We need a guard under the drive gearbox of a small tracked toy crawler. It slides over book edges and stones, forwards and backwards, and may carry the whole crawler, 3.7 N, on one edge.

Datum is the drive axis. The plate's upper face lies 12 mm below it, just under the gearbox. Two spacers, 5 mm in diameter, stand on that face 5 mm behind the axis and 25 mm to each side. An M3 countersunk screw (head 5.6 across, 1.5 high) comes up through the plate into each. Cover at least from 8 mm ahead of the axis to 35 mm behind it.

The tracks' inner edges run 32.5 mm to each side, and the floor is 18.2 mm below the axis. The product is a building kit, so flat parts carry its 3.2 mm holes at 5 mm pitch. Dry use, 20,000 a year.

The plate has 6.2 mm between gearbox and floor. I make it 3 mm thick, which leaves 3.2 mm of ground clearance. At 50 × 60 mm it covers the required length and stays 2.5 mm clear of each track.

Both ends are ramped, 2.2 mm up over 3.2 mm, because it meets edges in both directions. The ramps end just before the first row of holes, so no hole opens into them. The two screw holes are countersunk to 6.2 mm, which puts the heads 0.1 mm below the face, where they cannot catch.

With 3.7 N on the rear edge, 35 mm from the screws, the bending moment is 130 N mm. Across the row of holes that gives under 5 MPa, easy for ABS. Injection moulding forms all 99 holes at once, and every feature draws in one direction, so the mould needs no slides.

The part in FreeCAD (millimetres):

```python
"""Skid plate. x = 0 is its front edge, 10 mm ahead of the drive axis, and x runs to the rear. z = 0 is its upper face, and z points to the ground. Both ends are ramped, and the screws' heads lie below its face."""

import math
import FreeCAD as App
import Part
from FreeCAD import Vector

GRID = 5
HOLE = 3.2
DRAFT = 0.6
PLATE_W, PLATE_T = 60, 3
DECK_FRONT = -10
SKID_REAR, SKID_RAMP, SKID_SINK_D = 40, (3.2, 2.2), 6.2
BOLT_Y = 25
STUD_U = 5


def slope(height):
    return abs(height) * math.tan(math.radians(DRAFT))


def oblong(x0, x1, y0, y1, z, radius):
    up = Vector(0, 0, 1)
    a, b, c, d = x0 + radius, x1 - radius, y0 + radius, y1 - radius
    return Part.Wire([
        Part.makeLine(Vector(a, y0, z), Vector(b, y0, z)),
        Part.makeCircle(radius, Vector(b, c, z), up, 270, 360),
        Part.makeLine(Vector(x1, c, z), Vector(x1, d, z)),
        Part.makeCircle(radius, Vector(b, d, z), up, 0, 90),
        Part.makeLine(Vector(b, y1, z), Vector(a, y1, z)),
        Part.makeCircle(radius, Vector(a, d, z), up, 90, 180),
        Part.makeLine(Vector(x0, d, z), Vector(x0, c, z)),
        Part.makeCircle(radius, Vector(a, c, z), up, 180, 270),
    ])


def block(x0, x1, y0, y1, root, tip, radius):
    """A pad that narrows by the draft from z = root to z = tip."""
    s = slope(tip - root)
    return Part.makeLoft([oblong(x0, x1, y0, y1, root, radius), oblong(x0 + s, x1 - s, y0 + s, y1 - s, tip, radius)], True, True)


def bore(places, d, floor, mouth):
    """Holes, d across, from z = floor to z = mouth."""
    return [Part.makeCylinder(d / 2, mouth - floor, Vector(x, y, floor)) for x, y in places]


def lead_in(places, d, mouth, way, size):
    """Chamfers on holes of d that run from z = mouth upward (way 1) or downward (-1)."""
    return [Part.makeCone(d / 2 + size, d / 2 - size, 2 * size, Vector(x, y, mouth), Vector(0, 0, way)) for x, y in places]


def row(first, last):
    return range(first, last + 1, GRID)


def plate(length):
    part = block(0, length, -PLATE_W / 2, PLATE_W / 2, 0, PLATE_T, 0.5)
    return part.cut(bore([(x, y) for x in row(GRID, length - GRID) for y in row(-BOLT_Y, BOLT_Y)], HOLE, 0, PLATE_T))


length, (run, rise) = SKID_REAR - DECK_FRONT, SKID_RAMP
part = plate(length)
for end, way in ((0, 1), (length, -1)):
    points = [(end, PLATE_T - rise), (end + way * run, PLATE_T), (end, PLATE_T)]
    profile = Part.makePolygon([Vector(x, -PLATE_W / 2, z) for x, z in points + points[:1]])
    part = part.cut(Part.Face(profile).extrude(Vector(0, PLATE_W, 0)))
part = part.cut(lead_in([(STUD_U - DECK_FRONT, y) for y in (-BOLT_Y, BOLT_Y)], HOLE, PLATE_T, -1, (SKID_SINK_D - HOLE) / 2))

result = part
Part.show(result)
```
